The rear electronics of a mine drone need a removable roof. Origin at the drone's centre on top of its arms; x right, y forward, z up.

- Belly pan: rim at z -18, back to y -167, with a 3 mm lip standing 1.3 mm inside its edge. M3 screws come up at (±44, -100) and (±23, -162). Its floor has 3 mm drain slots on each side, between x 34.5 and 48.5, y -76 and -118.
- Hood: ends at y -78, x ±60; its edge laps under this piece on a 1.4 mm foam seal.
- Power board: 68 mm wide, y -76 to -155. Its socket, 20.8 x 10.6 mm, opens astern at y -167, z -6.
- Rear rotors: 114.5 mm radius about (±170, -150).
- Rear arms, about 40 mm wide, cross the front corners, tops at z 0.
- A status display with a 29.4 x 45.4 mm raised face on a 37 x 52 mm body is read from behind and above.
- Warm air leaves here; water drips from above.
- 20 a year.

This is a thin shell with many openings and sloping faces, at 20 a year: powder-printed PA12, 1 mm thick.

The rotors fix the width. The tail is 82 mm wide, which covers the board and leaves 129 - 114.5 = 14.5 mm to the blades. At the seam the cover must be 120 mm wide, so a tapering haunch on each side leads out to the hood, cut back to 131 mm from the rotor's axis.

The roof stands at z 62 and falls 15 degrees toward the tail, which sheds water and turns the display to the reader through a 30 x 46 mm window. The display's body is glued to the roof's underside all round, which holds it and closes the 0.3 mm gap round its face. Each haunch has 25 vents of 2.8 mm, about 154 mm² a side; small holes keep stones out, though not all dust. Some of the dripping water gets in through them too; with the drone level it falls at x 40 or more, 6 mm outside the board's edge, and leaves by the belly pan's drains. From the highest vents it falls some 50 mm, though, so a tilt of 7 degrees in flight can bring drops onto the board, which must therefore be conformally coated, with its sockets masked.

Four bosses take heat-set M3 inserts, since threads in PA12 would wear. The socket's opening is 22 mm wide and runs down to the rim, as do the notches for the arms, so the cover lifts straight off.

The part in FreeCAD (millimetres):

```python
"""Tail cover."""

import FreeCAD as App
import Part
from FreeCAD import Vector
import math

MOTOR_X, MOTOR_Y = 170, 150
SKIN = 1
PLAY = 0.3
INSERT_D = 4
INSERT_HOLE = 6
BOSS_D = 9
LEAD_IN = 0.4
ARM_L = math.hypot(MOTOR_X, MOTOR_Y)
ARM_ANGLE = math.degrees(math.atan2(MOTOR_Y, MOTOR_X))
ARM_ROOT_W, ARM_TIP_W = 44, 28
ARM_TAPER_FROM = 56
PCB_T = 1.6
RIM_Z = -18
HOOD_ROWS = [
    (123, 36, 34, 31, 45, 20, 49),
    (98, 52, 30, 40, 50, 24, 55),
    (64, 76, 22, 60, 52, 27, 63),
    (53, 76, 22, 60, 52, 27, 65),
    (32, 60, 37, 42, 57, 26, 66),
    (-40, 60, 37, 42, 57, 26, 65),
    (-71, 60, 37, 42, 57, 26, 64),
    (-78, 60, 29, 41, 56, 26, 63),
]
SEAM_Y = HOOD_ROWS[-1][0]
WAIST = HOOD_ROWS[-1][1]
TAIL_HALF, TAIL_END, TAIL_TOP, TAIL_KNEE, TAIL_SLOPE, TAIL_R = 41, -167, 62, -90, 15, 12
HAUNCH_Z, HAUNCH_SLOPE, HAUNCH_FALL, HAUNCH_TAPER, HAUNCH_L = 12, 62, 24, 8, 60
SCALLOP_R = 131  # room for the rear propellers
VENT_D, VENT_PITCH, VENT_STEP, VENT_ROWS = 2.8, 4.4, 3.4, [1, 3, 6, 6, 5, 3, 1]  # holes in each row
VENT_Y, VENT_Z = -85, 20.5
DISPLAY_AT, DISPLAY_W, DISPLAY_L = 27, 30, 46  # down the slope from the knee
TAIL_BOSSES = [(44, -100), (23, -162)]
XT_W = 20.8
XT_H = 10.6
POWER_Z = -13
XT_Z = POWER_Z + PCB_T + XT_H / 2


def polar(radius, angle, centre=(0, 0)):
    return centre[0] + radius * math.cos(math.radians(angle)), centre[1] + radius * math.sin(math.radians(angle))


def on_arm(u, v=0):
    """A place on the front right arm."""
    return polar(v, ARM_ANGLE + 90, polar(u, ARM_ANGLE))


def arm_half(u):
    return (ARM_ROOT_W + (ARM_TIP_W - ARM_ROOT_W) * (u - ARM_TAPER_FROM) / (ARM_L - ARM_TAPER_FROM)) / 2


def both_sides(places):
    return [(side * x, y) for x, y in places for side in (1, -1)]


def mirrored(half):
    """A closed outline from its right half."""
    return [*half, *[(-x, y) for x, y in reversed(half)]]


def closed_wire(points):
    return Part.makePolygon([*points, points[0]])


def seat(diameter, depth):
    """A blind hole with a lead-in, from z = 0 upward."""
    radius = diameter / 2
    lead_in = Part.makeCone(radius + LEAD_IN, radius, LEAD_IN)
    return lead_in.fuse(Part.makeCylinder(radius, depth - LEAD_IN, Vector(0, 0, LEAD_IN)))


def inset_corners(points, insets):
    """The corners of an anticlockwise outline whose sides are each moved inward by their own amount."""
    sides = [(Vector(*a), (Vector(*b) - Vector(*a)).normalize(), d) for a, b, d in zip(points, [*points[1:], points[0]], insets)]
    corners = []
    for (_, before, d0), (corner, after, d1) in zip([sides[-1], *sides], sides):
        turn = before.cross(after).z
        if abs(turn) > 1e-6:
            moved = corner + (after * d0 - before * d1) * (1 / turn)
        else:
            moved = corner + Vector(-after.y, after.x, 0) * d1
        corners.append((moved.x, moved.y))
    return corners


def tail_body(wall):
    """The tail, with a haunch on each side that carries the hood's shoulder down to the vents."""
    front = SEAM_Y - PLAY + 2 * wall
    low = TAIL_TOP - (TAIL_KNEE - TAIL_END) * math.tan(math.radians(TAIL_SLOPE))
    side = [(TAIL_END, RIM_Z), (SEAM_Y, RIM_Z), (SEAM_Y, TAIL_TOP), (TAIL_KNEE, TAIL_TOP), (TAIL_END, low)]

    # the haunches start below the rim and are trimmed flat
    sections = []
    for y in (front, SEAM_Y - HAUNCH_L):
        foot = WAIST + (y - SEAM_Y) * math.tan(math.radians(HAUNCH_TAPER))
        slope = [(x, HAUNCH_Z + (WAIST - x) * math.tan(math.radians(HAUNCH_SLOPE)) + (y - SEAM_Y) * math.tan(math.radians(HAUNCH_FALL))) for x in (foot, TAIL_HALF - 5)]
        corners = inset_corners(mirrored([(foot, RIM_Z - 5), *slope]), [wall] * 6)
        sections.append(closed_wire([Vector(x, y, z) for x, z in corners]))
    haunches = Part.makeLoft(sections, True, True)
    scallops = [Part.makeCylinder(SCALLOP_R + wall, 4 * TAIL_TOP, Vector(x, -MOTOR_Y, -2 * TAIL_TOP)) for x in (MOTOR_X, -MOTOR_X)]
    below = Part.makeBox(200, 200, 20, Vector(-100, -200, RIM_Z - wall - 20))
    haunches = haunches.cut(below).cut(scallops)

    half = TAIL_HALF - wall
    corners = inset_corners(side, [-wall, SEAM_Y - front, wall, wall, wall])
    body = Part.Face(closed_wire([Vector(-half, y, z) for y, z in corners])).extrude(Vector(2 * half, 0, 0))
    knee = [e for e in body.Edges if (e.CenterOfMass - Vector(0, TAIL_KNEE, TAIL_TOP)).Length < 3]
    body = body.makeFillet(30 - wall, knee)
    rounded = []
    for e in body.Edges:
        c = e.CenterOfMass
        flat = c.z < RIM_Z - wall + 0.1 or c.y > front - 0.1
        if not flat and (abs(c.x) > 1 or c.y < TAIL_END + 5):
            rounded.append(e)
    body = body.makeFillet(TAIL_R - wall, rounded)
    return body.fuse(haunches).removeSplitter()


def arm_notches(grow):
    """Where the four arms pass the housing's wall, in plan."""
    corners = [on_arm(u, side * (arm_half(u) + grow)) for u, side in ((ARM_TAPER_FROM, -1), (120, -1), (120, 1), (ARM_TAPER_FROM, 1))]
    return [Part.Face(closed_wire([Vector(sx * x, sy * y, 0) for x, y in corners])) for sx in (1, -1) for sy in (1, -1)]


def cover_bosses(places, body):
    hole = seat(INSERT_D, INSERT_HOLE)
    bosses = []
    for x, y in both_sides(places):
        boss = Part.makeCylinder(BOSS_D / 2 + 0.5, INSERT_HOLE + 3).cut(hole)
        # turn the cylinder's seam into the wall
        boss.rotate(Vector(0, 0, 0), Vector(0, 0, 1), math.copysign(30, x) - 90)
        boss.translate(Vector(x, y, RIM_Z))
        bosses.append(boss.common(body))
    return bosses


def make_tail_cover():
    skin, room, notches, bosses = tail_body(0), tail_body(SKIN), arm_notches(2 * PLAY), cover_bosses(TAIL_BOSSES, tail_body(SKIN / 2))
    vents = [(VENT_Y - (k + row % 2 / 2) * VENT_PITCH, VENT_Z + row * VENT_STEP) for row, count in enumerate(VENT_ROWS) for k in range(count)]
    cover = skin.cut(room)
    cover = cover.cut([Part.makeCylinder(VENT_D / 2, 2 * WAIST, Vector(-WAIST, y, z), Vector(1, 0, 0)) for y, z in vents])

    window = Part.makeBox(DISPLAY_W, DISPLAY_L, 10, Vector(-DISPLAY_W / 2, -DISPLAY_L / 2, -5))
    window = window.makeFillet(3, [e for e in window.Edges if abs(e.Length - 10) < 1e-6])
    y, z = polar(DISPLAY_AT, 180 + TAIL_SLOPE, (TAIL_KNEE, TAIL_TOP))
    window.Placement = App.Placement(Vector(0, y, z), App.Rotation(Vector(1, 0, 0), TAIL_SLOPE))
    cover = cover.cut(window)

    cover = cover.fuse(bosses).removeSplitter()
    cover = cover.cut([n.translated(Vector(0, 0, 0.5)).extrude(Vector(0, 0, RIM_Z - 2)) for n in notches])
    width = XT_W + 4 * PLAY
    top = XT_Z + XT_H / 2 + 2 * PLAY
    return cover.cut(Part.makeBox(width, 8, 30, Vector(-width / 2, TAIL_END - 4, top - 30)))


result = make_tail_cover()
Part.show(result)
```
